In a 20 mm pneumatic cylinder this rod carries 220 N of push and 165 N of pull from the piston to a screwed-in connector. Take the face that clamps the piston as datum. Behind it come a 2 mm washer with a 7.1 mm bore, then the piston's 7 mm pilot bore, 2.5 deep, and its M6 thread, which ends 14.5 mm behind the datum. In front, the connector's flange seats 65.5 mm away, with an M6 stud 10 mm long. Between them the rod slides in a 10 mm bore and through a seal whose lip is 9.5 mm when free; the seal is pushed on over the connector end. Both screwed joints are tightened to 1.5 N m. We need 3,000 a year.

Stainless 303 turns well and needs no plating under the seal. Both ends are turned, the flats milled, and the running surface is ground centreless to 9.94 mm, which leaves 0.06 mm in the bore.

At the piston end a 6.98 mm spigot, 4.2 mm long, passes the washer and enters the pilot bore by 2.2 mm. It centres the piston, which the thread alone wouldn't do. The M6 stud behind it ends at 13 mm. Its 4.6 mm undercut carries the tightening, about 1,250 N at 1.5 N m, and at most the whole pull on top: 1,415 / 16.6 = 85 MPa.

The last 6.3 mm of the front end is turned down to 9.2 mm and carries two flats, 8 mm across, for a spanner. Their edges then pass inside the seal's 9.5 mm lip, and a 20° cone opens the lip to full size. The M6 thread is 12 mm deep, so the stud doesn't bottom.

CAD program (OpenSCAD, mm):

```openscad
// Rod. Origin: on the shoulder that the piston is drawn against.

$fn = 96;
eps = 0.01;

TAP_DRILL = 5;  // M6
DRILL_POINT = 140;
LEAD = 0.3;  // lead-in chamfer
RAMP_ANGLE = 20;  // ISO 3601-2 lead-in, wherever a seal is pushed over a step
RAMP = tan(RAMP_ANGLE);
ROD_D = 10;
ROD_PLAY = 0.06;
ROD_L = 65.5;
FLATS = 8;
FLATS_L = 6;
TIP_D = 9.2;  // the flats' edges pass inside the rod seal's 9.5 lip, and a cone opens it
TIP_L = 6.3;
ROD_THREAD = 12;
ROD_DRILL = 15;
SPIGOT_D = 7;
SPIGOT_PLAY = 0.02;
SPIGOT_L = 4.2;
UNDERCUT_D = 4.6;
UNDERCUT_L = 2;
THREAD_LEAD = 0.7;
ROD_STUD = 13;

r = (ROD_D - ROD_PLAY) / 2;
spigot = (SPIGOT_D - SPIGOT_PLAY) / 2;
tip = TIP_D / 2;
tip_at = ROD_L - TIP_L;

// A blind tapped hole with a chamfered mouth, going down the z axis.
module tapped(d, thread, drill_d, drill) {
    rotate_extrude()
        polygon([
            [0, eps],
            [d / 2 + LEAD + eps, eps],
            [d / 2, -LEAD],
            [d / 2, -thread],
            [drill_d / 2, -thread],
            [drill_d / 2, -drill],
            [0, -drill - drill_d / 2 / tan(DRILL_POINT / 2)]
        ]);
}

// Half outline of an M6 stud below z = -shoulder, from its tip to its undercut.
function stud(length, shoulder = 0) = [
    [0, -length],
    [3 - THREAD_LEAD, -length],
    [3, THREAD_LEAD - length],
    [3, -shoulder - UNDERCUT_L],
    [UNDERCUT_D / 2, -shoulder - UNDERCUT_L],
    [UNDERCUT_D / 2, -shoulder]
];

difference() {
    rotate_extrude()
        polygon(concat(stud(ROD_STUD, SPIGOT_L), [
            [spigot - LEAD, -SPIGOT_L],
            [spigot, LEAD - SPIGOT_L],
            [spigot, 0],
            [r - LEAD, 0],
            [r, LEAD],
            [r, tip_at - (r - tip) / RAMP],
            [tip, tip_at],
            [tip, ROD_L - LEAD],
            [tip - LEAD, ROD_L],
            [0, ROD_L]
        ]));

    translate([0, 0, ROD_L]) {
        tapped(6, ROD_THREAD, TAP_DRILL, ROD_DRILL);
        for (side = [-1, 1])
            translate([side * (FLATS + ROD_D) / 2, 0, 0])
                cube([ROD_D, ROD_D, 2 * FLATS_L], center = true);
    }
}
```
